Inside a robot's forearm this hollow shaft drives the wrist's bending axis, at up to 5,800 rpm and 1.1 Nm. From its rear end, a keyed pulley covers the first 14 mm. Thin ball bearings of 17 mm bore and 4 mm width guide it at 124.5 and 434.5 mm, inside a larger tube of 23 mm bore. Two 17 × 35 × 10 mm bearings, starting at 745.5 and 827.5 mm, locate it in the wrist, with a lip seal just behind the second.

A bevel pinion with a 17 mm keyed bore follows from 838 mm, and the shaft must end before 853.5 mm, where a bearing inside the pinion begins. Both hubs use keys 5 mm wide and 12 mm long, with seats 1.9 mm deep. A separate 8 mm shaft turns inside on ball bearings of 12 mm outside diameter that must slide in. Its lip seal, 8 × 12 × 3 mm, is pressed into the front of the bore, from 849 to 852 mm. One per robot makes 1,000 a year.

Neighbours leave little choice of diameter: 17 mm outside and 12.02 mm inside, so the inner bearings slide in. S355 tube, turned and ground, is ample for strength, since 1.1 Nm gives only about 1.5 MPa of shear in the plain wall.

It is too soft for the wrist's lip seal, which rubs at π × 0.017 × 5,800 / 60 = 5 m/s and needs about 55 HRC under it; bare S355 would wear to a groove and let oil past. So the shaft has a hard band from 817 to 827 mm: ground down to 16.85 mm, hard-chromed to at least 800 HV, about 64 HRC, then plunge-ground to 16.95 mm, which leaves 0.05 mm of chrome all round. The band ends flush with the tube beside it, so the program only notes it.

The inner shaft's lip seal needs no seat of its own. Such seals are made at least 0.08 mm over their nominal size, to press into a 12 H8 bore, which may measure up to 12.027 mm. In this bore of 12.02 mm at least 12.08 − 12.02 = 0.06 mm of interference holds it.

Whirl matters more than strength. The longest span between bearings is about 0.31 m, and a tube of this section on rigid supports whirls there near 26,000 rpm. The guides sit in another tube that can flex, so the real figure is lower and must be tested.

Only the two wrist seats are a full 17 mm, for a press fit. Everything else is 16.95 mm, so the hubs and guide bearings slide on from the ends and are then bonded.

The key seats are the thin spot. Under them 8.5 − 1.9 − 6.01 = 0.6 mm of wall remains, which is acceptable only because the torque is so small.

CAD program (build123d, mm):

```python
"""Middle tube."""

import math
from typing import NamedTuple
from build123d import *

WAYS = {"+X": (1, 0, 0), "-X": (-1, 0, 0), "+Y": (0, 1, 0), "-Y": (0, -1, 0), "+Z": (0, 0, 1), "-Z": (0, 0, -1)}


def facing(way, x=0, y=0, z=0):
    """The plane through a point that looks that way; its first axis is X, or Y if it looks along X."""
    return Plane((x, y, z), x_dir=(0, 1, 0) if "X" in way else (1, 0, 0), z_dir=WAYS[way])


def corners(u, v):
    return [(u, v), (-u, v), (-u, -v), (u, -v)]


class Seat(NamedTuple):
    """A round machined recess under a face, with its lead-in; cored: the hole that is there before."""
    face: Plane
    d: float
    depth: float
    cored: float = 0
    lead: float = 0.5


class Keyed(NamedTuple):
    """A shaft with a low parallel key on its +X side."""
    shaft: float

    @property
    def key(self):
        return KEY[0]

    @property
    def floor(self):
        return self.shaft / 2 - KEY_SEAT

    @property
    def key_top(self):
        return self.floor + KEY[1]


class Wave(NamedTuple):
    """A strain-wave reducer with a crossed-roller bearing, an output seal and two bearings for its input; z runs from its mounting face toward the output."""
    name: str
    outside: list
    spline_r: float
    output_r: float
    output: tuple
    bore_r: float
    hub_r: float
    grams: int


FOREARM_LENGTH = 860
HUB_PLAY = 0.05
FLOAT = 0.02
KEY, KEY_SEAT = (5, 3, 12), 1.9  # DIN 6885-3 A, and the depth of its seat
A4_REDUCER = Wave("hollow strain wave reducer, high-torque size 25, 80:1, 82 Nm, 178 Nm peak, sealed and oil-filled, with input bearings",
                  [(42, -30, 0.5), (42, 0), (60.5, 0, 0.5), (60.5, 21, 0.5)], 32, 48, (10, 26), 14, 19, 1900)
BEARINGS = {"60/28": (28, 52, 12), "6002": (15, 32, 9), "6003": (17, 35, 10), "6703": (17, 23, 4), "6800": (10, 19, 5), "698": (8, 19, 6), "6806": (30, 42, 7), "6816": (80, 100, 10),
            "6908": (40, 62, 12), "MR128": (8, 12, 3.5), "63001": (12, 28, 12)}
MIDDLE_TUBE = (17, 12 + FLOAT)
OUTER_TUBE_X, MIDDLE_TUBE_X, CENTRE_SHAFT_X = (9, 697), (-14.5, FOREARM_LENGTH - 22), (-25, FOREARM_LENGTH - 8)
MIDDLE_KEYED = Keyed(MIDDLE_TUBE[0])
MIDDLE_KEYS = (MIDDLE_TUBE_X[0] + 7.5, MIDDLE_TUBE_X[1] - 7.5)
CONE_FRONT = 705
A4_OUTPUT_X = CONE_FRONT + A4_REDUCER.output[1] - FOREARM_LENGTH
WRIST_BEARING_X = -37
WRIST_BORE = Seat(facing("-X", x=A4_OUTPUT_X), BEARINGS["6003"][1], WRIST_BEARING_X - A4_OUTPUT_X, 24)
SPACER = (WRIST_BORE.d - HUB_PLAY, 26, WRIST_BORE.depth - 2 * BEARINGS["6003"][2])
SPACER_X = A4_OUTPUT_X + BEARINGS["6003"][2]


def strokes(points, closed=True):
    """Lines (a, b) and arcs (a, middle, b) through corner points; a third number chamfers that corner, or rounds it if negative."""
    path = []
    for k, (x, y, *ease) in enumerate(points):
        here = Vector(x, y)
        if not ease or not closed and k in (0, len(points) - 1):
            path.append((here,))
            continue
        back, on = ((Vector(*points[n % len(points)][:2]) - here).normalized() for n in (k - 1, k + 1))
        half = math.acos(back.dot(on)) / 2
        leg = ease[0] if ease[0] > 0 else -ease[0] / math.tan(half)
        middle = [here + (back + on).normalized() * (ease[0] - ease[0] / math.sin(half))] * (ease[0] < 0)
        path.append((here + back * leg, *middle, here + on * leg))
    out = []
    for k, corner in enumerate(path):
        out += [corner] * (len(corner) > 1)
        if (closed or k < len(path) - 1) and (corner[-1] - (end := path[(k + 1) % len(path)][0])).length > 1e-6:
            out.append((corner[-1], end))
    return out


def outline(points):
    return Face(Wire([Edge.make_line(*s) if len(s) == 2 else Edge.make_three_point_arc(*s) for s in strokes(points)]))


def oblong(u, v, radius=0):
    """A rectangle about the origin."""
    return outline([(x, y, -radius) if radius else (x, y) for x, y in corners(u / 2, v / 2)])


def spin(profile, plane=Plane.XY, mode=Mode.ADD):
    """Revolves (radius, height) points about the plane's normal."""
    revolve(plane.location * Plane.XZ.location * outline(profile), Axis(plane.origin, plane.z_dir), mode=mode)


def prism(shape, plane, z0, z1, mode=Mode.ADD, taper=0):
    """Extrudes a flat shape from z0 to z1 along the plane's normal."""
    face = plane.offset(z0).location * shape
    face = face if (face.normal_at().dot(plane.z_dir) > 0) == (z1 > z0) else -face
    extrude(face, abs(z1 - z0), taper=taper, mode=mode)


def key_outline(z=0):
    return Pos(0, z) * oblong(KEY[0], KEY[2], KEY[0] / 2)


def key_seat(shaft, z):
    prism(key_outline(z), facing("+X"), shaft.floor, shaft.shaft, Mode.SUBTRACT)


OUTER_LENGTH, MIDDLE_LENGTH, CENTRE_LENGTH = (x1 - x0 for x0, x1 in (OUTER_TUBE_X, MIDDLE_TUBE_X, CENTRE_SHAFT_X))
MIDDLE_SEATS = [(FOREARM_LENGTH + x - MIDDLE_TUBE_X[0], BEARINGS["6003"][2]) for x in (A4_OUTPUT_X, SPACER_X + SPACER[2])]


def relieved(size, length, seats):
    """Profile of a tube that is full size only at its pressed bearings, each given by its start and width, so that hubs slide on."""
    full, thin, inside = size[0] / 2, (size[0] - HUB_PLAY) / 2, size[1] / 2
    steps = [p for z, width in seats for p in ((thin, z), (full, z), (full, z + width), (thin, z + width))]
    return [(inside, 0, 0.3), (thin, 0, 0.3), *steps, (thin, length, 0.3), (inside, length, 0.3)]


with BuildPart() as shaft:
    # from 817 to 827 the wrist's lip seal runs on hard chrome, 0.05 thick and plunge-ground flush at 16.95
    spin(relieved(MIDDLE_TUBE, MIDDLE_LENGTH, MIDDLE_SEATS))
    for x in MIDDLE_KEYS:
        key_seat(MIDDLE_KEYED, x - MIDDLE_TUBE_X[0])

result = shaft.part
```
